A spraying drone carries its liquid in this vessel, slung between four legs. The datum is the centre of its top face; x points to the tail.
- Hold 10 L of pesticide or liquid fertiliser.
- Four M5 screws carry it from above at x ±66, y ±107 mm, with up to 125 N on each in a hard landing, battery included.
- Four M5 screws at x -110 and -5, y ±45 mm hold a pump plate 152 mm below the datum.
- At x ±66 the legs' inner faces stand 131 mm from the centre line, and lean outward below.
- A battery tray lies on top. Two 20 mm straps pass under it at y ±32 mm.
- The body's shell covers x ±153 mm, 98 mm above. A 60 mm screw neck must be reachable behind it.
- A 36 mm outlet neck sits underneath at x 45 mm.
- No screw may pierce the wall.
- 200 a year, with little money for tooling.

At 200 a year a blow mould is hard to pay for, so I mould the tank rotationally in HDPE with a 3 mm wall. HDPE stands the chemicals and lets the necks be welded on.

The upper body is 330 x 256 mm, which leaves about 3 mm to the legs. From 103 mm down, the sides slope in to a floor of 210 x 124 mm, so the last liquid gathers on a smaller area. The body holds about 10 L, and the filler neck adds some 0.4 L. The neck leans back to x 217 mm, clear of the shell.

The wall forms eight blind, tapered pockets, into which threaded plugs are spin-welded. Only filler and outlet pierce the wall. Two 4 mm deep grooves in the top take the straps.

CAD program (CadQuery, mm):

```python
"""Tank. Only filler and outlet pierce the wall. The mould holds no inserts, so they are spin-welded into its blind pockets.
The datum, the centre of the top face, lies at z = 320."""

import math
import cadquery as cq

LEG_X = 66
TANK_X, TANK_Y, TANK_CUT, TANK_TOP, TANK_KNEE, TANK_FLOOR = 165, 128, 35, 320, 217, 168
TANK_EDGE, TANK_WALL = 10, 3
FLOOR_X, FLOOR_Y = (-125, 85), 62
NECK_X, NECK_R, NECK_ROOT, NECK_TOP, NECK_EDGE = 217, 38, 130, 368, 7
OUTLET_X = 45
FILLER_HOLE = 50
OUTLET_HOLE = 25
GROOVE_Y, GROOVE_WIDE, GROOVE_DEEP, GROOVE_END = 32, 22, 4, 118
HANGER_Y = 107
INSERT_D = 15
INSERT_TAPER = 7
INSERT_LENGTH = 12
PUMP_INSERTS = [(x, y) for x in (-110, -5) for y in (-45, 45)]
UP, DOWN = (0, 0, 1), (0, 0, -1)


def cos(degrees):
    return math.cos(math.radians(degrees))


def tan(degrees):
    return math.tan(math.radians(degrees))


def octagon(x, y, cut, radius):
    """A rectangle whose corners are cut off at the distance cut along the diagonals."""
    s = cut * math.sqrt(2)
    half = [(x, s - x), (s - y, y), (y - s, y), (-x, s - x)]
    corners = half + [(-px, -py) for px, py in half]
    return cq.Sketch().polygon(corners + corners[:1]).vertices().fillet(radius)


def creases(body):
    """The edges at which two faces meet at an angle."""
    shape = body.val()

    def creased(edge):
        middle = edge.positionAt(0.5)
        normals = [face.normalAt(middle) for face in edge.ancestors(shape, "Face").Faces()]
        return normals[0].getAngle(normals[-1]) > math.radians(5)

    return body.edges().filter(creased)


def strap_groove(y, inset, rise):
    """A level section of one of the two grooves in the tank's top, which the battery straps run in."""
    return (
        cq.Sketch()
        .rect(2 * (TANK_X + rise) + 0.8 * inset, GROOVE_WIDE + 2 * rise + 0.8 * inset)
        .vertices()
        .fillet(3 + rise)
        .moved(cq.Location((GROOVE_END - TANK_X, y, TANK_TOP - GROOVE_DEEP - inset + rise)))
    )


def neck_body(inset):
    """The filler neck, which leans out of the tank."""
    shelf, slope = NECK_TOP - inset, inset * math.sqrt(2)
    over, under = NECK_X - NECK_R - NECK_TOP - 4 + slope, NECK_X + NECK_R - NECK_TOP + 24 - slope  # x - z on the neck's two slopes
    side = (
        cq.Workplane("XZ", origin=(0, 2 * NECK_R, 0))
        .polyline([(under + shelf, shelf), (over + shelf, shelf), (over + 295, 295), (over + 295, 235), (under + 235, 235)])
        .close()
        .extrude(4 * NECK_R)
        .edges("|Y").edges(">Z").edges("<X")
        .fillet(15 - inset)
    )
    width = 2 * (NECK_R - inset)
    return (
        cq.Workplane("XY", origin=(NECK_X - NECK_ROOT / 2, 0, TANK_KNEE))
        .slot2D(NECK_ROOT + width, width)
        .extrude(NECK_TOP - TANK_KNEE + 1)
        .intersect(side)
        .edges("not(|Y or |Z or <Z)")
        .fillet(NECK_EDGE - inset)
    )


def tank_body(inset):
    """The closed tank, as the mould forms it, or its room."""
    top, knee, floor = TANK_TOP - inset, TANK_KNEE + inset / 2, TANK_FLOOR + inset
    half, wide = (FLOOR_X[1] - FLOOR_X[0]) / 2 - inset / 4, FLOOR_Y - inset / 3
    rim = octagon(TANK_X - inset, TANK_Y - inset, (TANK_X + TANK_Y - TANK_CUT) / math.sqrt(2) - inset, 25 - inset)
    sole = octagon(half, wide, (half + wide - 12) / math.sqrt(2), 15)
    body = (
        cq.Workplane("XY")
        .placeSketch(sole.moved(cq.Location((sum(FLOOR_X) / 2, 0, floor))), rim.moved(cq.Location((0, 0, knee))))
        .loft(ruled=True)
        .union(cq.Workplane("XY", origin=(0, 0, knee)).placeSketch(rim).extrude(top - knee))
        .faces(">Z").edges()
        .fillet(TANK_EDGE - inset)
        .edges().filter(lambda e: abs(e.Center().z - knee) < 0.01)
        .fillet(TANK_EDGE - inset)
        .faces("<Z").edges()
        .fillet(TANK_EDGE - inset)
        .union(neck_body(inset))
    )
    body = creases(body).fillet(TANK_WALL + inset)
    for y in (GROOVE_Y, -GROOVE_Y):
        sections = [strap_groove(y, inset, rise) for rise in (0, 2 * GROOVE_DEEP)]
        body = body.cut(cq.Workplane("XY").placeSketch(*sections).loft())
    return body


HANGERS = [(x * LEG_X, y * HANGER_Y) for y in (1, -1) for x in (1, -1)]
INSERTS = [cq.Plane((*at, TANK_TOP), (1, 0, 0), DOWN) for at in HANGERS] + [cq.Plane((*at, TANK_FLOOR), (1, 0, 0), UP) for at in PUMP_INSERTS]


def insert_bodies(grown=0):
    """The tapered blind pockets of the inserts, or the bosses that the wall forms over them."""
    r, high = INSERT_D / 2 + grown / cos(INSERT_TAPER), INSERT_LENGTH + grown
    body = (
        cq.Workplane(obj=cq.Solid.makeCone(r, r - high * tan(INSERT_TAPER), high))
        .faces(">Z").edges()
        .fillet(1.5 + grown)
    )
    return cq.Workplane("XY").newObject([body.val().moved(plane.location) for plane in INSERTS])


filler = cq.Workplane("XY", origin=(NECK_X, 0, NECK_TOP)).circle(FILLER_HOLE / 2).extrude(-(TANK_WALL + 1))
outlet = cq.Workplane("XY", origin=(OUTLET_X, 0, TANK_FLOOR)).circle(OUTLET_HOLE / 2).extrude(TANK_WALL + 1)

result = (
    tank_body(0)
    .cut(tank_body(TANK_WALL))
    .union(insert_bodies(TANK_WALL))
    .cut(insert_bodies())
    .cut(filler)
    .cut(outlet)
)
```
